- One of two upright sides of a small blimp's gondola; it ties together everything that lies across.
- Datum: x forward from the gondola's middle, z up from its underside.
- Outline: the belly at x −172, (−162, 145), (−162, 56), (−15, 0), (120, 0), (162, 63), then up to the belly. The belly's centre line has radius 2,440, lowest at x 160, z 165; over the frame the film is 2.4 higher.
- Tabs 20 long:
  - tray, 2 thick, top z 76: x −125, −55, 60, 130
  - deck, 3 thick, 2.3 below that line: x −125, −55, 55, 125
  - bulkheads, 3 thick, aft faces x −14.5 and 100: centred z 40
- Ribs, 2 thick, x 1.5 and 24.5: tabs z 70–74.
- Edge panels, 2 thick, fingers 20 wide: aft z 75, 119; floor x 13, 92; chin mid-edge; front z 88, 133.
- Magnet pegs 6 × 3, 6.5 inside the sloping aft edge, 18 and 135 from its top.
- Fan arm, 6.35 diameter, at x 13, z 81: 134 N sideways. Its 5.9 × 4.5 plug passes first.
- A skin covers the outside. Indoors; two a year.

Nearly everything this frame does is to hold tabs in the right places, so it is a flat sheet: 3 mm birch plywood, cut by laser. All slots come from one cut and need no jig.

Slots are 0.2 mm larger than the tabs, for a sliding fit with glue. They go right through, since the skin hides them. Edge panels sit in open notches 2 mm deep, so their fingers end flush with the outline.

The arm's hole is 6.6 mm round, crossed by a 6.1 × 4.7 mm rectangle. The rectangle's corners let the plug through, and four lands remain to bear the tube. For a fore-and-aft push the land is 2.5 mm wide: 134 N over 2.5 × 3 mm is 18 MPa in the frame alone. The glued skin shares that load, but this place needs a test.

The top edge stands 0.4 mm above the belly's centre line, 2 mm short of the film, and its two corners are rounded to 3 mm because they lie next to thin film.

The part in CadQuery (millimetres):

```python
"""Side frame."""

import math
import cadquery as cq

NOSE_X, AXIS_Z = 1210, 818
HULL_ARCS = [(515, 47), (960, 81), (2440, 98), (5460, 114)]  # radius, and the angle of the skin's normal where the arc ends
END_X, HEEL_Z, KEEL_X, CHIN_X, CHIN_Z = 162, 56, -15, 120, 63
FLARE_X, FLARE_Z = -172, 145
PANEL = 2
PLY = 3
PLAY = 0.2  # in slots and notches
TAB = 20
TRAY_Z = 76  # top face
TRAY_TABS = [-125, -55, 60, 130]
RIB_PITCH = 23
RIB_TAB = 4
BULKHEAD_X, BULKHEAD_TAB_Z = [-14.5, 100], 40  # aft faces
DECK_GAP = 2.3
DECK_TABS = [-125, -55, 55, 125]
RIM = 0.4
RIM_R = 3
FINGERS = {"aft": [62, 106], "floor": [28, 107], "chin": [38], "front": [25, 70]}
MAGNET_AT = [18, 135]
MAGNET_H = 2
BLOCK_H = 4
PEG_W = 6
PEG_T = 3
ARM_Z = 81
CROSS_X = 13
ARM_HOLE = 6.6
PLUGS = {"Battery": (10.2, 5.2, 10, 4), "Power": (7.9, 8.5, 9.4, 7), "Arming": (11.9, 8.5, 9.4, 7), "Motor": (5.9, 4.5, 6, 2), "Camera": (7.9, 4.5, 6, 2), "Signal": (9.9, 4.5, 6, 2)}  # XT30, JST VH with 2 and 3 pins, and JST PH with 2, 3 and 4 pins
TRAY_UNDER = TRAY_Z - PANEL
RIB_X = [CROSS_X + side * RIB_PITCH / 2 for side in (-1, 1)]


def sin(degrees):
    return math.sin(math.radians(degrees))


def cos(degrees):
    return math.cos(math.radians(degrees))


BELLY_R = HULL_ARCS[2][0]  # the arc that the gondola sits on


def widest():
    """(x, r) where the hull is widest, on the belly's arc."""
    x, r, a = NOSE_X, 0, 0
    for radius, b in [*HULL_ARCS[:2], (BELLY_R, 90)]:
        x, r, a = x + radius * (cos(b) - cos(a)), r + radius * (sin(b) - sin(a)), b
    return x, r


BELLY_X, HULL_R = widest()


def belly(x, depth):
    """(x, z) on the gondola's saddle, depth below the belly seam."""
    return x, AXIS_Z - HULL_R + BELLY_R - math.sqrt((BELLY_R + depth) ** 2 - (x - BELLY_X) ** 2)


def belly_point(x, depth):
    """The same, with depth taken square to the skin from the seam's point at x."""
    centre_z = AXIS_Z - HULL_R + BELLY_R
    scale = (BELLY_R + depth) / BELLY_R
    return BELLY_X + (x - BELLY_X) * scale, centre_z + (belly(x, 0)[1] - centre_z) * scale


def saddle(start, end, top, bottom):
    """A band that follows the belly, with radial ends, as thick as the sheet."""
    middle = (start + end) / 2
    return (
        cq.Workplane("XY")
        .moveTo(*belly_point(start, top))
        .threePointArc(belly_point(middle, top), belly_point(end, top))
        .lineTo(*belly_point(end, bottom))
        .threePointArc(belly_point(middle, bottom), belly_point(start, bottom))
        .close()
        .extrude(PLY)
    )


CORNERS = [(-END_X, belly(PANEL - END_X, DECK_GAP + PLY)[1]), (-END_X, HEEL_Z), (KEEL_X, 0), (CHIN_X, 0), (END_X, CHIN_Z), (END_X, belly(END_X - PANEL, DECK_GAP + PLY)[1])]
FACETS = ["aft", "hatch", "floor", "chin", "front"]
FACET_ANGLE = {name: math.degrees(math.atan2(b[1] - a[1], b[0] - a[0])) for name, a, b in zip(FACETS, CORNERS, CORNERS[1:])}


def on_facet(name, along, inward):
    """A place in the side view, on one of the facets."""
    x, y = CORNERS[FACETS.index(name)]
    return cq.Location((x, y, 0), (0, 0, 1), FACET_ANGLE[name]) * cq.Location((along, inward, 0))


def side_blank():
    top = [belly(x, -RIM) for x in (END_X, 0, FLARE_X)]
    return (
        cq.Workplane("XY")
        .polyline([top[2], (-END_X, FLARE_Z), *CORNERS[1:-1], top[0]])
        .threePointArc(top[1], top[2])
        .close()
        .extrude(PLY)
        .edges("|Z")
        .edges(">>Y or >>Y[-2]")
        .fillet(RIM_R)  # the corners next to the envelope
    )


def make_side_frame():
    """Takes the tabs of everything that lies across the gondola; the skin covers their slots.
    Drawn lying flat: x is forward, y is the height over the gondola's underside, and z is the sheet's thickness."""
    frame = (
        side_blank()
        # Bears the arm on four lands; the corners between them pass the motor's plug.
        .pushPoints([(CROSS_X, ARM_Z)])
        .circle(ARM_HOLE / 2)
        .cutBlind(PLY)
        .pushPoints([(CROSS_X, ARM_Z)])
        .rect(PLUGS["Motor"][0] + PLAY, PLUGS["Motor"][1] + PLAY)
        .cutBlind(PLY)
        .pushPoints([(x, TRAY_Z - PANEL / 2) for x in TRAY_TABS])
        .rect(TAB + PLAY, PANEL + PLAY)
        .cutBlind(PLY)
        .pushPoints([(x + PLY / 2, BULKHEAD_TAB_Z) for x in BULKHEAD_X])
        .rect(PLY + PLAY, TAB + PLAY)
        .cutBlind(PLY)
        .pushPoints([(x, TRAY_UNDER - RIB_TAB / 2) for x in RIB_X])
        .rect(PANEL + PLAY, RIB_TAB + PLAY)
        .cutBlind(PLY)
    )
    for x in DECK_TABS:
        frame = frame.cut(saddle(x - (TAB + PLAY) / 2, x + (TAB + PLAY) / 2, DECK_GAP - PLAY / 2, DECK_GAP + PLY + PLAY / 2))
    return (
        frame
        .pushPoints([on_facet(name, along, 0) for name, places in FINGERS.items() for along in places])
        .rect(TAB + PLAY, 2 * PANEL)
        .cutBlind(PLY)
        .pushPoints([on_facet("hatch", along, PANEL + MAGNET_H + BLOCK_H - PEG_T / 2) for along in MAGNET_AT])
        .rect(PEG_W + PLAY, PEG_T + PLAY)
        .cutBlind(PLY)
    )


result = make_side_frame()
```
